To wipe along skirting boards, a robot swings one of its mops outward. A small gearmotor hangs over a toothed segment on the mop's arm; this pinion joins them.

Heights in mm above the chassis floor:
- Segment: module 0.6, 20°, no profile shift, 60 teeth to the full circle. Its teeth stand at 1.4 to 4.0, and its centre is 22.5 from the motor's axis.
- Motor shaft: 3 across with a flat, 2.5 over the flat. It comes down from a bracket at 13.9 and ends at 5.9.
- The arm's drive is rated at 0.25 N m, and gives 0.35 at most before the motor's clutch slips. It moves 60° a second, both ways.
- Nothing else holds the pinion up.

Quantity: 30,000 a year.

The distance fixes the teeth: 2 × 22.5 / 0.6 − 60 = 15, a step of 4 : 1. So the pinion carries at most 0.35 / 4 = 0.09 N m, or 19 N at the teeth. Over the segment's 2.6 mm that is roughly 43 MPa, which acetal stands for the moment before the clutch slips.

The shaft ends above the segment, so the pinion has to reach up to it. Its teeth are 5 mm high, from 0.6 to 5.6, and cover the segment with room for assembly play. A sleeve 5.6 mm across goes on up to 11.6 and grips 5.7 mm of the shaft.

The bore is D-shaped, 2.94 mm across and straight. It is a press fit, 0.06 mm tight all the way in, and this alone holds the pinion up; the flat takes the torque. The bore is blind, and the piece leaves a simple two-part injection mould.

The model, in CadQuery:

```python
"""Swing pinion. Z = 0 is the underside of its teeth, 0.6 above the chassis floor."""

from math import acos, cos, degrees, pi, radians, sin, sqrt, tan
import cadquery as cq


def polar(radius, angle):
    return (radius * cos(radians(angle)), radius * sin(radians(angle)))


DRAFT = 0.6
MODULE = 0.6
BACKLASH = 0.12
Z_SWING = 15


def teeth(count, height):
    """Involute spur teeth, 20 degrees, one of them centred on +X."""
    pitch = MODULE * count / 2
    base, root, tip = pitch * cos(radians(20)), pitch - 1.25 * MODULE, pitch + MODULE
    involute = lambda r: tan(acos(min(base / r, 1))) - acos(min(base / r, 1))
    half = lambda r: degrees((MODULE * pi / 2 - BACKLASH / 2) / (2 * pitch) + involute(pitch) - involute(r))
    middle = (base + tip) / 2
    profile = cq.Workplane("XY").moveTo(*polar(base, -half(base)))
    for k in range(count):
        at, after = 360 * k / count, 360 * (k + 1) / count
        profile = (
            profile
            .threePointArc(polar(middle, at - half(middle)), polar(tip, at - half(tip)))
            .lineTo(*polar(tip, at + half(tip)))
            .threePointArc(polar(middle, at + half(middle)), polar(base, at + half(base)))
            .lineTo(*polar(root, at + half(base)))
            .lineTo(*polar(root, after - half(base)))
            .lineTo(*polar(base, after - half(base)))
        )
    return profile.close().extrude(height)


hub = cq.Workplane("XY", origin=(0, 0, 5)).circle(5.6 / 2).extrude(6, taper=DRAFT)

# D shaft of the N20 gearmotor
radius, flat = 2.94 / 2, 0.97
corner = sqrt(radius**2 - flat**2)
shaft = (
    cq.Workplane("XY", origin=(0, 0, 2))
    .moveTo(-corner, flat)
    .threePointArc((0, -radius), (corner, flat))
    .close()
    .extrude(9)
)

result = teeth(Z_SWING, 5).union(hub).cut(shaft)
```
